Three resin bushings lead 630 A each through the front wall of a gas tank. One common part has to press their flanges and seals against the wall.

Positions are from the middle bushing's axis; heights are from the wall.
- The bushings stand at -95, 0 and 95 mm.
- Each flange is 88 mm across, 14 mm high and rounded to 1 mm at the rim. Above it the body is 70 mm across.
- An 8 mm metal terminal on each bushing, already fitted, sticks out to 36 mm from its axis, at a height of 24 to 32 mm.
- Eight M8 studs stand at ±47.5 and ±135, ±46 mm, with spring washers 18 mm across. Each has a collar at its foot, 18 mm across and 13.8 mm high, which stops the plate before the nuts can crush the resin.
- Gas at 0.4 bar pushes each bushing outward over a seal 76 mm across.
- There is room for 148 mm sideways and 70 mm up and down from the middle.
- Yearly quantity: 1,200.

Each hole closes round one phase, so the plate has to be non-magnetic. In mild steel the alternating field of 630 A would cause heating. Stainless 304 avoids that and needs no coating.

The plate is a flat laser-cut blank, 292 × 116 × 5 mm. One plate for three bushings shares the studs between neighbours.

The 74 mm holes are a compromise. They must clear the terminals, which they do by 0.8 mm at the corners, and still leave a flat ring 6 mm wide to press on each flange.

The gas load is small: 0.04 × π × 38² = 181 N a bushing, or about 70 N a stud. Squeezing the seals evenly matters more, so studs stand on both sides of every bushing. The outer face lies 19 mm from the wall, 5 mm short of the terminals. The rim runs 11 mm or more beyond the stud centres, so the washers lie fully on the plate.

The model, in OpenSCAD:

```openscad
// Bushing plate. z = 0 is the face that presses on the flanges, 14 mm from the wall.
// Non-magnetic, as it closes round each phase.

$fn = 192;

eps = 0.01;

CLEAR_M8 = 9;
CLAMP_PLATE_T = 5;
BUSHING_PITCH = 95;
TRIO = [-BUSHING_PITCH, 0, BUSHING_PITCH];
BUSHING_STUDS = [for (x = [-135, -47.5, 47.5, 135], y = [-46, 46]) [x, y]];

module rounded_rectangle(width, height, r) {
    offset(r) square([width - 2 * r, height - 2 * r], center = true);
}

module drill(spots, d) {
    for (p = spots)
        translate([p[0], p[1], -eps])
            cylinder(d = d, h = CLAMP_PLATE_T + 2 * eps);
}

module bushing_plate() {
    difference() {
        linear_extrude(CLAMP_PLATE_T) rounded_rectangle(292, 116, 8);
        drill([for (x = TRIO) [x, 0]], 74);
        drill(BUSHING_STUDS, CLEAR_M8);
    }
}

bushing_plate();
```
